Three status lamps shine through round holes in the 1.5 mm steel front cover of a cooling door, and this part spreads their light and colours it blue. The holes are 20, 14 and 10 mm across, on one vertical line, with the second and third centred 20 and 35.5 mm below the first. The part sits flat against the cover's back and also carries the lamp board, which is 1.6 mm thick, stands on 4 mm spacers and is held by two M3 × 12 screws. Those lie 18 mm to each side of the line, 18 below the first hole's centre. Nothing may show on the cover's front. It works indoors in moving air at room temperature; 800 a year.

Blue acrylic colours and spreads the light in one piece, so I laser-cut a plain block from 8 mm sheet and glue it to the cover, which leaves the front clean. At 50 × 64 mm it overlaps the row of holes by 4 mm at the top and 9.5 at the bottom, room for a band of glue.

The thickness comes from the screws. After the board and spacer, 12 − 1.6 − 4 = 6.4 mm of thread is left to enter the acrylic, so 8 mm keeps the tip 1.6 short of the cover. It also holds the board 12 mm behind the holes, which lets each lamp's light widen before it reaches its hole. The two screw holes are drilled for M3 threads, 36 mm apart, and come nowhere near the lamp holes.

CAD program (CadQuery, mm):

```python
"""Lamp diffuser. The origin lies on the cover's back, midway between the screws, 18 mm below the first lamp hole's centre."""

import cadquery as cq

DIFFUSER = (50, 64, 8)
LAMP_SCREW_X = 18
SIDES = (1, -1)

result = (
    cq.Workplane("XY")
    .box(*DIFFUSER, centered=(True, True, False))
    .faces(">Z")
    .workplane(origin=(0, 0, 0))
    .pushPoints([(side * LAMP_SCREW_X, 0) for side in SIDES])
    .hole(3)
)
```
